One pipe joins a chiller's tank to the block that carries its sight glass and drain cock, so it must show the true level and let the tank run empty; it carries water-glycol at -15 to 35 °C under about 100 mm of liquid. Measured from the inside face of the 1 mm stainless tank floor, where it is welded in, the block's mouth lies 95 mm forward and 6 mm down, facing back: a seat of 8.4 mm bore and 10 mm depth, with a 7.5 x 1.5 mm O-ring 4 mm inside. On the way are a drip tray, with its floor 19 mm down and the top of its front wall 13 mm down at 79 mm forward, and a 10.5 mm hole in a steel wall right behind the block; the yearly number is 2,000.

To empty the tank, the pipe has to start flush with the floor and stay below it. It drops, turns forward under the tank, then rises 8 mm at about 20° to clear the tray's front wall by 3 mm, and runs level into the block. Even there its bore lies wholly below the tank floor.

It is bent from 8 x 1 mm stainless 304 tube, which welds to the stainless floor. Between floor and tray there are 18 mm. The 12 mm bend radius and half the tube take 16, which leaves 1 mm of straight tube under the floor and 1 mm above the tray.

The long straight front end pushes 9 mm into the block, past the O-ring. Its tip is ground to a cone, 0.4 mm a side over 1.5 mm. That makes it 7.2 mm across, smaller than the ring's 7.5 mm bore, so it enters without cutting the rubber.

The part in FreeCAD (millimetres):

```python
"""Level pipe."""

from math import cos, tan

import FreeCAD as App
import Part
from FreeCAD import Vector

AFT = Vector(1, 0, 0)
FRONT = 30
SKIN = 1
SHELF = 185
GLASS_Y = 62
DRAIN_Z = 200
TUBE_LEAD = (0.4, 1.5)  # a side and long: 15 degrees where a tube enters its O-ring, ISO 3601-2
TRAY_T = 2
FLOOR_FOAM = 9
TRAY_Z = SHELF + TRAY_T
TANK_Z = TRAY_Z + 2 * FLOOR_FOAM
OUTLET = (125, GLASS_Y)
LEVEL = (8, 1, 12)
LEVEL_PATH = [(*OUTLET, TANK_Z + SKIN), (*OUTLET, TRAY_Z + 5), (98, GLASS_Y, TRAY_Z + 5), (76, GLASS_Y, DRAIN_Z), (FRONT - 9, GLASS_Y, DRAIN_Z)]
LEVEL_TIP = Vector(*LEVEL_PATH[-1]) - Vector(*LEVEL_PATH[0])


def lead_in(d, point, way):
    """What the cone on the end of a tube leaves to cut away, from its tip along way."""
    side, long = TUBE_LEAD
    around = Part.makeCylinder(d, long, point, way)
    return around.cut(Part.makeCone(d / 2 - side, d / 2, long, point, way))


def centre_line(path, radius):
    """Straights and bends through the corners of path, from its first point as origin."""
    points = [Vector(*p) - Vector(*path[0]) for p in path]
    end = points[0]
    edges = []
    for a, b, c in zip(points, points[1:], points[2:]):
        come, go = (b - a).normalize(), (c - b).normalize()
        half = come.getAngle(go) / 2
        back = radius * tan(half)
        start = b - come * back
        middle = b + (go - come).normalize() * (radius / cos(half) - radius)
        edges.append(Part.LineSegment(end, start).toShape())
        end = b + go * back
        edges.append(Part.Arc(start, middle, end).toShape())
    edges.append(Part.LineSegment(end, points[-1]).toShape())
    return Part.Wire(edges)


def bent_tube(path, d, wall, radius):
    line = centre_line(path, radius)
    way = Vector(*path[1]) - Vector(*path[0])
    outside, bore = [
        line.makePipeShell([Part.Wire(Part.makeCircle(r, Vector(0, 0, 0), way))], True, False)
        for r in (d / 2, d / 2 - wall)
    ]
    return outside.cut(bore)


pipe = bent_tube(LEVEL_PATH, *LEVEL)
pipe = pipe.cut(lead_in(LEVEL[0], LEVEL_TIP, AFT))

result = pipe
Part.show(result)
```
